The nut at the rear of a hollow aluminium shaft has two jobs: it clamps the bearings with 3 kN, and it carries the magnetic ring from which the motor reads its angle.

All distances run rearward from the bearing's inner ring, which is 60.3 mm across outside; nothing may touch the shield round it. The shaft is 54.99 mm for the first 1.8 mm, then relieved, then threaded M54 × 0.75 from 3.4 to 6 mm, and 51.6 mm beyond. The magnetic ring is 65 mm outside, 51.8 mm inside and 1 mm thick. Its rear face must lie at 7.7 mm and run true with the shaft, because a chip reads it across 0.4 mm.

The housing's hole is 73 mm across from 1 to 6 mm, and 81 mm after that. The nut is tightened from the rear, with the brittle ring already bonded in. Shaft and nut warm by 60 K. We need 1,000 a year.

A thread alone would not centre the ring, so a 55.01 mm pilot runs on the journal with 0.02 mm of clearance on the diameter. A steel nut would use that up: at 60 K the aluminium shaft grows 55 × 11e-6 × 60 = 0.036 mm more. The nut is therefore aluminium too, 7075-T6.

Thread, pilot and clamping face are turned in one chucking, and the ring's seat is then turned true to the hub. Clamping face and ring face are 7.7 mm apart, so tightening the nut also sets the reading gap.

The hub is 58.6 mm across and presses the inner ring only. The flange is 72 mm across and 3 mm thick, which clears the housing by 0.5 mm.

Four 2 mm holes for a pin spanner lie at 34.3 mm radius, outside the ring, so the pins clear it by 0.8 mm. The ring's face is flush with the nut's, though, and a flat spanner would press on it: the tool must be a tube, bored to 66 mm.

CAD program (CadQuery, mm):

```python
"""Shaft nut. It is centred on the journal and stops on the rear inner ring, and so holds the encoder ring true and at its reading gap.

Here z = 0 is the nut's rear face, and z runs forward to the inner ring at 7.7. REAR_Z, SEAT_Z and TRACK_Z are heights from the motor's rear.
"""

import cadquery as cq

LEAD_IN = 0.3
REAR_Z = 17
SHOULDER_R = 29.3
THREAD_R = 54 / 2
NUT_R, NUT_FLANGE, NUT_PILOT_R, NUT_PILOT_L = 36, 3, 55.01 / 2, 2.8
SPANNER_HOLES, SPANNER_R, SPANNER_D = 4, 34.3, 2
HEAD_SIZE = (5, 5, 0.9)
READ_GAP = 0.4
TRACK_R, TRACK_T = (51.8 / 2, 65 / 2), 1
TRACK_SEAT_R = TRACK_R[1] + 0.02
SEAT_Z = 8
TRACK_Z = SEAT_Z + HEAD_SIZE[2] + READ_GAP
NUT_H = REAR_Z - TRACK_Z

step = NUT_H - NUT_PILOT_L
inner_edge = cq.selectors.RadiusNthSelector(0)
outer_edges = cq.selectors.RadiusNthSelector(-1)

nut = (
    cq.Workplane("XZ")
    .polyline([
        (THREAD_R, TRACK_T), (TRACK_SEAT_R, TRACK_T), (TRACK_SEAT_R, 0), (NUT_R, 0), (NUT_R, NUT_FLANGE), (SHOULDER_R, NUT_FLANGE),
        (SHOULDER_R, NUT_H), (NUT_PILOT_R, NUT_H), (NUT_PILOT_R, step), (THREAD_R, step)])
    .close()
    .revolve(360, (0, 0, 0), (0, 1, 0))
    .edges(outer_edges).chamfer(0.2)
    .faces("<Z").edges(inner_edge).chamfer(0.2)
    .faces(">Z").edges(inner_edge).chamfer(LEAD_IN)
)

# for a face pin spanner, outside the encoder ring
spanner_holes = (
    cq.Workplane("XY")
    .polarArray(SPANNER_R, 0, 360, SPANNER_HOLES)
    .circle(SPANNER_D / 2)
    .extrude(NUT_FLANGE)
)

result = nut.cut(spanner_holes)
```
